A gearbox steers a loaded wheel through a bought slewing ring, and we need the gear on the gearbox's shaft.

- The ring has 100 hardened external teeth, module 4, 20° pressure angle, 45 mm high. The gearbox can be placed at whatever centre distance your gear needs.
- Steering takes up to 2,100 N m at the ring. The gearbox allows 500 N m at its peak and turns at 20 rpm. The ring must reach at least 20°/s.
- Shaft: splined 8 x 36 x 42. From the ring's underside, its end is at 4 mm and its shoulder, 48 mm in diameter, at 47 mm. An M10 screw with a 50 mm washer holds the gear on.
- Gear and gearbox must lift out together through a 90 mm bore.
- It reverses all day, greased, in a dusty wheel bay.
- 80 a year.

The 90 mm bore sets the tooth count. Twenty teeth of module 4 measure 88 mm over the tips and pass, while 21 would measure 92. The ratio is then 5:1. The gearbox sees 2,100/5 = 420 N m of its 500, and the ring turns at 24°/s.

The tooth force is 420 N m / 40 mm = 10.5 kN. The gear is 44 mm wide, of which 42 mm meets the ring, and a simple beam estimate gives about 195 MPa at the root. Root fillets of 1.8 mm ease the corner there. The teeth are 0.3 mm thin for backlash.

The ring is hardened and the small gear meets every load five times as often, so I choose 16MnCr5, case-hardened for a hard flank over a tough core. About 14 mm of steel remains between spline and tooth root.

The gear stands 1 mm beyond the shaft's end, so the washer clamps it against the shoulder. It is turned, broached and hobbed, then hardened and ground in the bore.

The model, in CadQuery:

```python
"""Steering pinion. z = 0 is its lower face, 3 mm above the ring's underside; its countersunk end meets the shaft's shoulder."""

from math import acos, asin, cos, degrees, hypot, pi, radians, sin, tan
import cadquery as cq

MODULE = 4
PINION_TEETH = 20
BACKLASH = 0.3
ROOT_FILLET = 1.8
SPLINE, SPLINE_R = (8, 36, 42, 7), 0.5  # ISO 14 straight spline of the gearbox's shaft: count, minor and major diameter, width; corner radius
PINION_W = 44


def polar(radius, angle):
    return radius * cos(radians(angle)), radius * sin(radians(angle))


def gear(teeth, width, root_fillet):
    """Involute teeth of 20 degrees, the first on +X."""
    pitch = MODULE * teeth / 2
    base, root, tip = pitch * cos(radians(20)), pitch - 1.25 * MODULE, pitch + MODULE

    def half_angle(radius):
        pressure = acos(min(base / radius, 1))
        return degrees((pi * MODULE / 2 - BACKLASH) / (2 * pitch) + tan(radians(20)) - radians(20) - tan(pressure) + pressure)

    foot = max(base, root)
    middle = foot + 0.45 * (tip - foot)
    step = 360 / teeth
    outline = cq.Workplane("XY").moveTo(*polar(root, -half_angle(foot)))
    for i in range(teeth):
        a = i * step
        outline = (
            outline.lineTo(*polar(foot, a - half_angle(foot)))
            .threePointArc(polar(middle, a - half_angle(middle)), polar(tip, a - half_angle(tip)))
            .threePointArc(polar(tip, a), polar(tip, a + half_angle(tip)))
            .threePointArc(polar(middle, a + half_angle(middle)), polar(foot, a + half_angle(foot)))
            .lineTo(*polar(root, a + half_angle(foot)))
            .threePointArc(polar(root, a + step / 2), polar(root, a + step - half_angle(foot)))
        )
    return (
        outline.close()
        .extrude(width)
        .edges("|Z")
        .filter(lambda e: abs(hypot(e.Center().x, e.Center().y) - root) < 0.01)
        .fillet(root_fillet)
    )


def spline_opening(depth):
    """A hub's opening; it centres on the minor diameter."""
    count, minor, major, width = SPLINE
    inner, outer = degrees(asin(width / minor)), degrees(asin(width / major))
    step = 360 / count
    outline = cq.Workplane("XY").moveTo(*polar(minor / 2, -inner))
    for i in range(count):
        a = i * step
        outline = (
            outline.lineTo(*polar(major / 2, a - outer))
            .threePointArc(polar(major / 2, a), polar(major / 2, a + outer))
            .lineTo(*polar(minor / 2, a + inner))
            .threePointArc(polar(minor / 2, a + step / 2), polar(minor / 2, a + step - inner))
        )
    return (
        outline.close()
        .extrude(depth)
        .edges("|Z")
        .filter(lambda e: hypot(e.Center().x, e.Center().y) > minor / 2 + 1)
        .fillet(SPLINE_R)
    )


pinion = (
    gear(PINION_TEETH, PINION_W, ROOT_FILLET)
    .faces(">Z")
    .workplane(origin=(0, 0, 0))
    .cskHole(SPLINE[1], SPLINE[1] + 1, 90)
    .cut(spline_opening(PINION_W))
)

result = pinion
```
